Every disk tray in a 24-bay enclosure has a hand lever that draws it home and pries it out by 4 mm against a 20 N connector, with less than 20 N at the fingers; at 48,000 a year it also forms most of the tray's front, 26.2 mm high, and lets 0.55 l/s of air through. From the axis of its upright 2 mm pin, seen from the front, a fixed tab of the cage, 12 mm high, stands 8 to 10 mm to the left and 0.2 to 1.0 mm ahead, on a wall whose face is 10 mm to the left; the tray's end wall, 4 mm to the right, can stop the swing, a fixed front begins 76.8 mm to the right, and a sliding button's rear face lies 4.9 mm ahead from 73.3 mm on. The pin is held 8.7 to 11.5 mm above and below mid-height, with a spring coil 7.5 mm high between, and a 30 N tug on the shut lever must not open it; V-0 plastic is required.

The tab does both jobs. Shut, two lugs lie close behind it, overlap it by 1.8 mm and hold the tray. They are plates 2.2 mm thick, just above and below the spring. Between them is a heel, 6 mm wide, which meets the tab's front at 38° and has pried the tray out by 4.1 mm at 63°, where the plates' tails reach the end wall. The mean arm is 4.1 / 0.436 rad = 9.4 mm against 76 mm to the tip, so 20 N at the connector takes 2.5 N. The heel narrows to 0.15 mm at its tip. With a tip of 0.6 mm its front corner would swing 10.1 mm from the pin's axis, and so rub 0.1 mm into the cage's wall from 38° to 56°. Now that corner swings at 9.8 mm, which is the lugs' reach, and clears the wall by 0.2 mm; the edge that pries lies at 9.7 mm.

A tongue reaches 1.4 mm under the button. At its 2 mm thick, 7 mm wide root a 30 N tug gives under 20 MPa. Its sloped rear pushes the button aside on closing.

The lever is moulded in PC-ABS V-0 with 1.5 mm walls, and slides in the tool form the pin's holes. A finger channel crosses the front. Its window, 43.8 x 8.6 mm with two bars, passes the air at 1.5 m/s.

The model, in FreeCAD:

```python
"""Lever, shut and drawn face up: x runs to the right from the bay's middle, y up from mid-height, z forward from the case's front edge.

The pin's axis lies at x = -44, z = -2.4. The bezel is the tray's fixed front, with the end wall.
"""

import math
import FreeCAD as App
import Part
from FreeCAD import Vector

PROUD = 8.2  # tray faces before the case
SHEET = 0.8
TAB_Y = 1.4
DRAFT, WALL = 0.75, 1.5
FACE_XS, FACE_H, SEAM_X, SEAM_GAP = (-49.3, 53.4), 26.2, 32.5, 0.7
RECESS_XS, RECESS_H, FLOOR_H, FLOOR_Z = (-43.5, 47), 14.3, 8.6, 4.4
WINDOW_XS, WINDOW_BAR_XS, RAMP_X = (-26.6, 17.2), (-12, 2.6), 21.5
BUTTON_XS = (29.3, 42.5)
BUTTON_H = 7.4
CATCH = 1.4
PIVOT_X = -44
PIVOT_Z = -2.4
PIVOT_D = 2
KNUCKLE_R = 3
LEVER_SWING = 63
LEVER_OVER, CAM_YS, HEEL_W, TAIL = 0.5, (4.1, 6.3), 6, (6, 8.4)
NOSE_X = -53.8
HEEL_X = -50.9
HEEL_Z = 4.4
DECK_Z = PIVOT_Z - 1.9
BEZEL_Z = -12
BEZEL_END = -40
COIL_WIRE = 0.6
COIL_R = 1.6
COIL_LEG = 9
SIDES = (-1, 1)


def tan(degrees):
    return math.tan(math.radians(degrees))


def span(size, middle=0):
    return middle - size / 2, middle + size / 2


def slab(xs, ys, zs):
    return Part.makeBox(xs[1] - xs[0], ys[1] - ys[0], zs[1] - zs[0], Vector(xs[0], ys[0], zs[0]))


def section(xs, ys, z, more, radius):
    """A rectangle at height z, grown by more on each side; radius: its left corners."""
    x0, x1 = min(xs) - more, max(xs) + more
    y0, y1 = min(ys) - more, max(ys) + more
    if not radius:
        corners = [(x0, y0), (x1, y0), (x1, y1), (x0, y1), (x0, y0)]
        return Part.makePolygon([Vector(x, y, z) for x, y in corners])
    xr, up = x0 + radius, Vector(0, 0, 1)
    return Part.Wire([
        Part.makeLine(Vector(xr, y0, z), Vector(x1, y0, z)),
        Part.makeLine(Vector(x1, y0, z), Vector(x1, y1, z)),
        Part.makeLine(Vector(x1, y1, z), Vector(xr, y1, z)),
        Part.makeCircle(radius, Vector(xr, y1 - radius, z), up, 90, 180),
        Part.makeLine(Vector(x0, y1 - radius, z), Vector(x0, y0 + radius, z)),
        Part.makeCircle(radius, Vector(xr, y0 + radius, z), up, 180, 270),
    ])


def drafted(xs, ys, zs, radius=0, draft=DRAFT, true_at=None):
    """A block that narrows from the first of zs to the second, and is xs by ys at true_at; radius: its left corners."""
    more = abs((zs[1] if true_at is None else true_at) - zs[0]) * tan(draft)
    inset = abs(zs[1] - zs[0]) * tan(draft)
    foot = section(xs, ys, zs[0], more, radius)
    head = section(xs, ys, zs[1], more - inset, radius - inset if radius else 0)
    return Part.makeLoft([foot, head], True, True)


def recess(more=0, drop=0):
    """The bevelled channel across lever and bezel; grown and dropped, it is the wall behind it."""
    bevel = math.degrees(math.atan2((RECESS_H - FLOOR_H) / 2, PROUD - FLOOR_Z))
    return drafted(
        (RECESS_XS[0] - more, RECESS_XS[1] + more),
        span(RECESS_H + 2 * more),
        (PROUD - drop, FLOOR_Z - drop),
        draft=bevel,
        true_at=PROUD - drop,
    )


def side_view(points, width):
    """An outline in x and z, as wide as that across the middle."""
    outline = Part.makePolygon([Vector(x, -width / 2, z) for x, z in points + points[:1]])
    return Part.Face(outline).extrude(Vector(0, width, 0))


def behind_lever():
    """The lever's rear edge clears the bezel, and runs round the pin"""
    back, edge = PIVOT_Z - KNUCKLE_R, DECK_Z + LEVER_OVER
    outline = [
        (-80, 1),
        (FACE_XS[0] + 1.7, 1),
        (PIVOT_X - KNUCKLE_R, PIVOT_Z),
        (PIVOT_X - 2.5, back),
        (PIVOT_X + 2.3, back),
        (PIVOT_X + 3.5, edge),
        (60, edge),
        (60, -30),
        (-80, -30),
    ]
    block = side_view(outline, 60)
    knuckle = []
    for e in block.Edges:
        c = e.CenterOfMass
        if abs(c.x - PIVOT_X) < 3 and abs(c.y) < 1 and abs(c.z - back) < 0.1:
            knuckle.append(e)
    return block.makeFillet(2, knuckle)


def shut(x, z):
    """Where a point of the lever lies when it is shut, if it lies x and z from the pin at full swing."""
    c, s = math.cos(math.radians(LEVER_SWING)), math.sin(math.radians(LEVER_SWING))
    return PIVOT_X + x * c + z * s, PIVOT_Z - x * s + z * c


def cam_band(s):
    return drafted((-79, PIVOT_X + 9), (s * CAM_YS[0], s * CAM_YS[1]), (PROUD - 1, BEZEL_Z), true_at=PIVOT_Z)


def cam_plate(s):
    """Round the pin, beside the coil: its nose hooks behind the cage's tab, its tail stops on the bezel's end wall"""
    root, top, lug = FACE_XS[0], PROUD - 1, -TAB_Y - SHEET - 0.1
    wall = BEZEL_END - PIVOT_X - (PROUD - BEZEL_Z) * tan(DRAFT)
    outline = [
        (root + 0.3, top),
        (root - 0.3, lug),
        (NOSE_X, lug),
        (NOSE_X + 0.2, lug - 1.5),
        *[shut(wall, -z) for z in TAIL[::-1]],
        (PIVOT_X + 1.5, PIVOT_Z - 2.9),
        (PIVOT_X + KNUCKLE_R, PIVOT_Z),
        (PIVOT_X + KNUCKLE_R + 0.2, top),
    ]
    return side_view(outline, FACE_H).common(cam_band(s)).cut(recess())


left, right, back, under = FACE_XS[0], SEAM_X - SEAM_GAP / 2, PIVOT_Z - KNUCKLE_R, FLOOR_Z - WALL
tip = BUTTON_XS[0] - 0.2
outside = drafted((left, right), span(FACE_H), (back, PROUD), 2)
rim = [e for e in outside.Edges if e.CenterOfMass.z > PROUD - 0.01 and e.CenterOfMass.x < right - 0.01]
lever = (
    outside.makeChamfer(0.4, rim)
    .cut(drafted((left + WALL, right + 5), span(FACE_H - 2 * WALL), (back, PROUD - WALL), 0.8))
    .fuse(recess(WALL / 2, WALL).common(outside))
    .fuse(slab((WINDOW_XS[1], RAMP_X + 1), span(FLOOR_H + WALL), (under - WALL, under)))
    .cut(recess())
    .cut(slab(WINDOW_XS, span(FLOOR_H), (0, FLOOR_Z)))
    .cut(side_view([(WINDOW_XS[1], under + 0.1), (RAMP_X, FLOOR_Z), (WINDOW_XS[1], FLOOR_Z)], FLOOR_H))
)
for x in WINDOW_BAR_XS:
    lever = lever.fuse(slab(span(1.2, x), span(FLOOR_H + WALL), (under - 1.5, under + 0.5)))
lever = lever.cut(slab((tip, right + 1), span(BUTTON_H + 1), (0, FLOOR_Z))).cut(behind_lever())

# Tongue with its ramp, spring seat, and the heel that pries on the tab
nose = BUTTON_XS[0] + CATCH
tongue = [(tip - 2, under), (tip, under), (tip, 2.4), (nose, 2.4), (nose, 2), (nose - 2, 0), (tip - 2, 0)]
# The heel's front corner swings 9.8 from the pin's axis, clear of the cage's wall at 10
heel = [(left + 0.3, HEEL_Z + 1.7), (HEEL_X, HEEL_Z + 0.15), (HEEL_X, HEEL_Z), (left + 0.3, HEEL_Z - 1)]
lever = (
    lever.fuse(side_view(tongue, BUTTON_H - 0.4))
    .fuse(slab(span(WALL, PIVOT_X + COIL_LEG - 1), span(FLOOR_H + 1), (PIVOT_Z + COIL_R + COIL_WIRE / 2, under)))
    .fuse(side_view(heel, HEEL_W))
)
for s in SIDES:
    lever = lever.fuse(cam_plate(s))
pin_hole = Part.makeCylinder(
    (PIVOT_D + 0.2) / 2, 2 * FACE_H, Vector(PIVOT_X, -FACE_H, PIVOT_Z), Vector(0, 1, 0)
)

result = lever.cut(pin_hole).removeSplitter()
Part.show(result)
```
